To level a pallet truck's forks, the fitter must change the length of a push rod in place, by 2 mm each way and finely: 1 mm at the rod is 4.7 mm at the load roller. The rod is in two portions that cannot turn. Their facing ends are bosses 50 mm apart at mid setting, with right-hand threads, M18 x 2.5 in one and M18 x 1.5 in the other, in holes 38 deep. A lock nut 9 mm thick bears on each boss. The joint carries 33 kN of compression at every lift. Make 400 a year.

Both threads are right-handed, so one turn screws the piece 2.5 mm into one boss and 1.5 mm out of the other. The rod changes by the difference, 1 mm, and two turns cover the range.

It is turned from 24 mm hexagon bar. The middle 14 mm stays hexagonal for a spanner, and each end is 40 long. At mid setting 22 mm of that is in the boss. The 18 outside hold a 4 mm thread relief, the 9 mm nut and 5 mm of free thread, which is two turns of the coarse pitch.

The weakest section is the relief at the coarse end, 14.4 in diameter: 33,000 / 163 = 202 MPa. That repeats at each lift, so the bar is quenched and tempered 42CrMo4. The finished piece is blackened, since paint would clog the threads.

The part in build123d (millimetres):

```python
"""Rod adjuster. Its fine end, M18 x 1.5, is on +z."""

import math
from build123d import *

ROD_THREAD = 18
ROD_PITCHES = (1.5, 2.5)
ADJUSTER_HEX = (24, 14)
ADJUSTER_END = 40


def contour(*corners):
    """A face through corners (x, y) or (x, y, radius), listed anticlockwise."""
    runs = []
    for k, (x, y, *radius) in enumerate(corners):
        here = Vector(x, y)
        if not radius:
            runs.append([here])
            continue
        back, on = ((Vector(*corners[j % len(corners)][:2]) - here).normalized() for j in (k - 1, k + 1))
        half = math.radians(back.get_angle(on)) / 2
        leg, bulge = radius[0] / math.tan(half), radius[0] / math.sin(half) - radius[0]
        runs.append([here + back * leg, here + (back + on).normalized() * bulge, here + on * leg])
    edges = []
    for run, following in zip(runs, runs[1:] + runs[:1]):
        if len(run) == 3:
            edges.append(Edge.make_three_point_arc(*run))
        if (following[0] - run[-1]).length > 1e-6:
            edges.append(Edge.make_line(run[-1], following[0]))
    return Face(Wire(edges))


def turned(profile):
    """The half section (radius, z) of a round piece, ready to revolve about z."""
    return Plane.XZ * contour(*profile)


def adjuster_end(pitch):
    """The half section from the hexagon to a tip, with the thread's relief."""
    r, neck, hub, tip = ROD_THREAD / 2, ROD_THREAD / 2 - 0.72 * pitch, ADJUSTER_HEX[1] / 2, ADJUSTER_HEX[1] / 2 + ADJUSTER_END
    return [(ADJUSTER_HEX[0] / 2 + 2, hub), (neck, hub), (neck, hub + 4), (r, hub + 4), (r, tip - 1.5), (r - 1.5, tip), (0, tip)]


ADJUSTER_PROFILE = [(r, -z) for r, z in adjuster_end(ROD_PITCHES[1])[::-1]] + adjuster_end(ROD_PITCHES[0])

with BuildPart() as adjuster:
    revolve(turned(ADJUSTER_PROFILE), Axis.Z)
    with BuildSketch():
        RegularPolygon(ADJUSTER_HEX[0] / 2, 6, major_radius=False)
    extrude(amount=2 * ADJUSTER_END, both=True, mode=Mode.INTERSECT)

result = adjuster.part
```
